Two arms reach out from under a nest's hood and carry a hinged hold-down above a wafer cassette. One design should serve both sides; that makes 300 a year.

Datum: the hold-down's pivot axis, level with the hood's underside. Distances run from it towards the door.

- Pivot: a plastic bush, 7.04 mm outside and 8 mm long, pressed in.
- Hood: rear edge at 52 mm, 3.4 mm holes at 62 and 84 mm; 3.2 mm thick.
- Limit pin of the hold-down: 4 mm diameter, at 33 mm. Its centre must be free to rise from 3 mm below the axis to level with it, and stop there.
- Keeper: a 2 mm plate under the arm on which that pin rests; holes at 8 and 40.5 mm.
- Cassette: its top passes 9 mm below the axis.

Each arm takes 50 N of a hand's push at the pivot. Vacuum, 15 to 60 °C, wiped with alcohol, no zinc or paint.

The arm has to be shallow under the hood and deep at the bush. I mill it from 6061-T6 flat bar, 8 mm wide to match the bush, and symmetrical, so it fits either side.

The underside is 5 mm below the axis. That puts the keeper's top where the resting pin needs it, and leaves 2 mm between keeper and cassette. A 7 mm hole won't go into 5 mm of height, so past the hood the arm rises to 10.5 mm. The rise starts 5 mm clear of the hood's edge.

A slot 8 mm wide, open below, takes the limit pin. Its roof is 2 mm above the axis, so the 4 mm pin stops with its centre level.

The weakest section is at the hood's nearer screw, where an M3 thread leaves 5 x 5 mm: 50 × 62 / 20.8 mm³ = 149 MPa, against 240 MPa yield. An uneven push is to be tested. The threads run through.

The model, in build123d:

```python
"""Hood arm. Y runs towards the door and Z up; the pivot's axis is at y = -142, z = 0, and HOOD_FRONT is the hood's rear edge in the brief."""

from build123d import *

X = Vector(1, 0, 0)
Z = Vector(0, 0, 1)
FROM_FOOT = (Align.CENTER, Align.CENTER, Align.MIN)
HOOD_FRONT = -90
ARM_W = 8
ARM_T = 5
ARM_SCREWS = (-58, -80)
ARM_NOTCH = 2
PIVOT_Y = -142
PIN_REACH = 33
KEEPER_SCREWS = (-134, -101.5)
BUSH_D = 7


def outline(corners, mode=Mode.ADD):
    """Adds a polygon to the sketch, rounded at the corners that have a radius."""
    with BuildSketch() as shape:
        area = sum(a[0] * b[1] - a[1] * b[0] for a, b in zip(corners, corners[1:] + corners[:1]))
        Polygon(*[c[:2] for c in corners[::1 if area > 0 else -1]], align=None)
        for u, v, radius in (c for c in corners if len(c) == 3):
            fillet(shape.vertices().sort_by_distance((u, v))[0], radius)
    add(shape.sketch, mode=mode)


def holes(mouths, way, d, depth, sink=0):
    """Holes that run from their mouths along way, countersunk to the diameter sink."""
    with Locations(*[Plane(mouth, z_dir=way) for mouth in mouths]):
        Cylinder(d / 2, depth, align=FROM_FOOT, mode=Mode.SUBTRACT)
        if sink:
            Cone(sink / 2, d / 2, (sink - d) / 2, align=FROM_FOOT, mode=Mode.SUBTRACT)


back, tip, notch = ARM_SCREWS[0] + 5, PIVOT_Y - 5, PIVOT_Y + PIN_REACH
with BuildPart() as arm:
    with BuildSketch(Plane.YZ):
        outline([(back, -ARM_T, 1), (back, 0), (HOOD_FRONT - 5, 0, 3), (HOOD_FRONT - 5, 5.5, 2), (tip, 5.5, 5), (tip, -ARM_T, 5),
                 (notch - 4, -ARM_T), (notch - 4, ARM_NOTCH, 2.5), (notch + 4, ARM_NOTCH, 2.5), (notch + 4, -ARM_T)])
    extrude(amount=ARM_W / 2, both=True)
    holes([(-ARM_W / 2, PIVOT_Y, 0)], X, BUSH_D, ARM_W)
    holes([(0, y, -ARM_T) for y in ARM_SCREWS + KEEPER_SCREWS], Z, 3, 3 * ARM_T)

result = arm.part
```
